Enamelled copper wires lie in the 36 slots of a motor's earthed steel stator core, and each slot needs a lining that insulates them from the steel on supplies up to 690 V. A slot is 160 mm long and 19.7 mm deep below the tooth tips, widens from 7.8 mm there to 11.3 mm at the bottom, and has bottom corners of 2.3 mm radius; a wedge closes its mouth, with legs that reach 3.2 mm down inside the lining. It must take 56 wires of 1.32 mm, the winding runs up to 80 K above air at 40 °C, and the whole stator is soaked in varnish at the end. At 6,000 motors a year that makes 216,000 linings.

The lining must insulate and still leave the slot to the copper. I use polyester film 0.3 mm thick. Even the full 690 V across it is only 690 / 0.3 = 2.3 kV/mm, far below what the film withstands, and it tolerates the winding's 120 °C. It takes up about 8% of the slot's section, so thicker film would mainly cost room for wire.

Each piece is die cut flat and folded hot into a U that follows the slot's walls and rounded bottom corners. Pre-folded, it lies against the steel and doesn't spring into the path of the wires.

The liner is 170 mm long and so stands out 5 mm at each end of the core. There the wires leave the slot and turn, and the film keeps them off the sharp edges of the end sheets.

Its open edges stop at the tooth tips. The wedge's legs slip inside them, so film and wedge overlap by 3.2 mm and no wire finds a gap to the core.

The model, in build123d:

```python
"""Slot liner."""

import math
from build123d import *

SLOTS = 36
TOOTH_W = 7.4
TIP_R = 86
LINER_R = 87.3
SLOT_R = 107
SLOT_FILLET = 2.3
LINER_T = 0.3
LINER_L = 170


def outline(*corners):
    """A face from corners (u, v), or (u, v, radius) where they are rounded."""
    with BuildSketch() as sketch:
        Polygon(*[c[:2] for c in corners], align=None)
        for u, v, radius in [c for c in corners if len(c) == 3]:
            fillet(sketch.vertices().sort_by_distance((u, v, 0))[0], radius)
    face = sketch.face()
    return face if face.normal_at().Z > 0 else -face


def slot_half(r):
    """Half the width of a stator slot between parallel teeth."""
    return r * math.tan(math.pi / SLOTS) - TOOTH_W / 2 / math.cos(math.pi / SLOTS)


def slot_room(inset, start):
    """A slot's section from start outward, lying on the x axis."""
    side, end = inset / math.cos(math.pi / SLOTS), SLOT_R - inset
    return outline((start, side - slot_half(start)), (end, side - slot_half(end), SLOT_FILLET - inset), (end, slot_half(end) - side, SLOT_FILLET - inset), (start, slot_half(start) - side))


with BuildPart() as liner:
    with BuildSketch():
        add(slot_room(0, LINER_R))
        add(slot_room(LINER_T, TIP_R), mode=Mode.SUBTRACT)
    extrude(amount=LINER_L / 2, both=True)

result = liner.part
```
